A room scaffold has a folding side made of two gates, and this horizontal rail carries one gate from its hinge to an upright tube; the same piece serves as upper and lower rail. Measured from the vertical M8 hinge bolt, the upright of 50 mm diameter stands at 888.2 mm, and a 20 mm diagonal lands on the rail at 515 mm (lower rail) or 314 mm (upper rail). The rail turns on two flanged bushes, 10 mm outside with 0.75 mm flanges, pressed in from above and below, inside a channel 42 mm high whose back wall is 23 mm behind the bolt; it takes up to 750 N along its length, works indoors, and 200 are needed a year.

The hinge channel sets the height. Less two flanges of 0.75 mm it leaves 40.5 mm, so a 40 mm high tube turns with 0.5 mm of play, and its two bushes stand as far apart as they can to resist sagging.

I use 25 × 40 × 2 mm tube in 6061-T6. At the bush holes 204 mm² remain, so 750 N gives under 4 MPa; the hinge governs, not strength. The tube ends 13 mm behind the bolt. That leaves 8 mm of metal beyond the hole, and the corner swings on an 18 mm radius, clear of the wall at 23 mm.

At the other end a 50 mm hole saw cuts a seat 3 mm deep for welding to the upright. Notch and bush holes are made in one jig, so that the upright comes out parallel to the hinge.

The part in CadQuery (millimetres):

```python
"""Rear rail."""

import math
import cadquery as cq

TUBE, TUBE_WALL = 50, 2                  # scaffold tube
LENGTH = 1880
RAIL_W, RAIL_H, RAIL_END = 25, 40, 13    # folding side frame
HINGE_Y, GATE_FOLD = 52, 1.2             # hinge bolt from the leg's axis; the gates stand a little outward
GATE = (LENGTH / 2 - HINGE_Y) / math.cos(math.radians(GATE_FOLD))
BUSH_D = 10


def hole(d, x):
    """A round cutter along z, reaching through the rail at x."""
    return cq.Workplane("XY").center(x, 0).circle(d / 2).extrude(RAIL_H, both=True)


def rail_end(post):
    """Where a rail's horns end, short of the post's axis."""
    return GATE - math.floor(post / 2 - 3)


post = TUBE

result = (
    cq.Workplane("YZ")
    .workplane(offset=-RAIL_END)
    .rect(RAIL_W, RAIL_H)
    .rect(RAIL_W - 2 * TUBE_WALL, RAIL_H - 2 * TUBE_WALL)
    .extrude(RAIL_END + rail_end(post))
    .cut(hole(BUSH_D, 0))
    .cut(hole(post, GATE))
)
```
